Two of these close the centre body of a DN25 vacuum ball valve and carry its line flanges; 6,000 a year. Distances run along the pipe from the ball's centre.
- Body: end face at 18.5 mm, 51 mm across less a 0.5 mm chamfer at the rim, with a 47 mm recess floored at 15.95 mm. A 42 × 2 O-ring lies there.
- Seat: back at 17.1 mm, 28.4 mm neck to 18.75 mm, which must stay free. A 28 × 2.5 O-ring round the neck must press the seat forward.
- Four M8 bolts, 60 mm long, on a 43 mm square, clamp both caps at 4.4 kN each.
- Loose flange: 44 mm bore, fitted from outside, back face at 46 mm. M6 nuts and washers go behind it on a 55 mm circle.
- A 2 mm wire ring on a 44 mm circle at 52 mm holds the flange.
- Line face at 55 mm, O-ring 31.5 × 2.5, bore 25 mm.
- Vacuum to 6 bar, 100 °C.

Ears, neck and collar differ too much in width to turn from bar without waste, so I cast the cap in 316 and turn it from both ends.

The inner end sets two squeezes. The spigot stops at 17.5 mm, leaving 1.55 mm for the 2 mm cord (22%). A 35 mm pocket floored at 19 mm leaves 1.9 mm behind the seat for the 2.5 mm cord (24%), and 0.25 mm free beyond the seat's neck.

The ears are 7.5 mm thick and about 20 mm wide at the root: 4.4 kN × 5.4 mm / 185 mm³ = 128 MPa, safe for cast 316.

Behind the collar the neck drops to 33 mm, so that M6 washers fit. The collar is 43.9 mm, with a chamfer at its back that leads the loose flange on again. A half-round groove takes the wire. The face groove is 1.9 mm deep, for 24% squeeze.

CAD program (CadQuery, mm):

```python
"""End cap."""

from math import acos, atan2, cos, hypot, radians, sin, sqrt
import cadquery as cq

BORE, FACE = 25, 55
FLANGE_BORE = 44
WIRE = 2
RING_D = 44
RING_Y = FACE - 3
GROOVE_ID, GROOVE_OD = 31.5, 38.5
GROOVE_DEPTH = 1.9  # takes the line's O-ring 31.5 x 2.5
EDGE, PLAY = 0.5, 0.05
BODY_END = 18.5
SEAL_D = 47
TIE_PITCH = 43
TIE_HOLE = 9
TIE_R = TIE_PITCH / sqrt(2)
PLATE_D, PLATE_T, EAR_R, EAR_ROOT_ANGLE = 52, 7.5, 8, 23
PLATE_Y = BODY_END + PLATE_T
COLLAR_D = FLANGE_BORE - 2 * PLAY
PIPE_D, COLLAR_Y = 33, 45.5  # leaves room for M6 nuts and washers behind the flange
SPIGOT_D, SPIGOT_Y, LEAD = SEAL_D - PLAY, BODY_END - 1, 0.3  # a low step centres each cap, so the body lifts out between them
POCKET_D = 35
POCKET_Y = 19


def ear():
    """The points of a bolt ear along +X, with flanks that run from the rim of the cap's plate to its round end."""
    x, y = (PLATE_D / 2 * f(radians(EAR_ROOT_ANGLE)) for f in (cos, sin))
    angle = atan2(y, x - TIE_R) - acos(EAR_R / hypot(x - TIE_R, y))
    u, v = TIE_R + EAR_R * cos(angle), EAR_R * sin(angle)
    return [(x, -y), (u, -v), (TIE_R + EAR_R, 0), (u, v), (x, y)]


def turned(point, angle):
    x, y = point
    c, s = cos(radians(angle)), sin(radians(angle))
    return x * c - y * s, x * s + y * c


def cylinder(diameter, low, high):
    return cq.Workplane("XY", origin=(0, 0, low)).circle(diameter / 2).extrude(high - low)


def circles(part, diameter):
    return part.edges("%CIRCLE").filter(lambda e: abs(2 * e.radius() - diameter) < 0.01)


def cap_outside():
    """The cap's outer form. The pipe runs along Z, measured from the ball's centre."""
    plate = cq.Workplane("XY", origin=(0, 0, BODY_END)).moveTo(*ear()[0])
    for angle in (0, 90, 180, 270):
        _, start, tip, end, root = (turned(p, angle) for p in ear())
        plate = (
            plate.lineTo(*start)
            .threePointArc(tip, end)
            .lineTo(*root)
            .threePointArc(turned((PLATE_D / 2, 0), angle + 45), turned(ear()[0], angle + 90))
        )
    cap = plate.close().extrude(PLATE_T)
    cap = (
        cap.edges("|Z")
        .filter(lambda e: abs(hypot(e.Center().x, e.Center().y) - PLATE_D / 2) < 0.01)
        .fillet(2)
    )
    cap = cap.faces(">Z").edges().fillet(1)
    cap = cap.union(cylinder(PIPE_D, PLATE_Y, COLLAR_Y)).union(cylinder(COLLAR_D, COLLAR_Y, FACE))
    cap = circles(cap, PIPE_D).fillet(2.5)
    cap = cap.union(cylinder(SPIGOT_D, SPIGOT_Y, BODY_END))
    # Lead-in for the loose flange
    return circles(cap, COLLAR_D).edges("<Z").chamfer(1)


cap = cap_outside()
cap = cap.cut(cylinder(BORE, 0, FACE))
cap = cap.cut(cylinder(POCKET_D, 0, POCKET_Y))  # for the seat's O-ring
cap = circles(cap, COLLAR_D).edges(">Z").chamfer(EDGE)
cap = cap.faces("<Z").edges().chamfer(LEAD)

groove = (
    cq.Workplane("XY", origin=(0, 0, FACE))
    .circle(GROOVE_OD / 2)
    .circle(GROOVE_ID / 2)
    .extrude(-GROOVE_DEPTH)
)
ring = (
    cq.Workplane("XZ")
    .moveTo(RING_D / 2, RING_Y)
    .circle(WIRE / 2)
    .revolve(360, (0, 0, 0), (0, 1, 0))
)
tie_holes = cq.Workplane("XY").polarArray(TIE_R, 0, 360, 4).circle(TIE_HOLE / 2).extrude(FACE)

result = cap.cut(groove).cut(ring).cut(tie_holes)
```
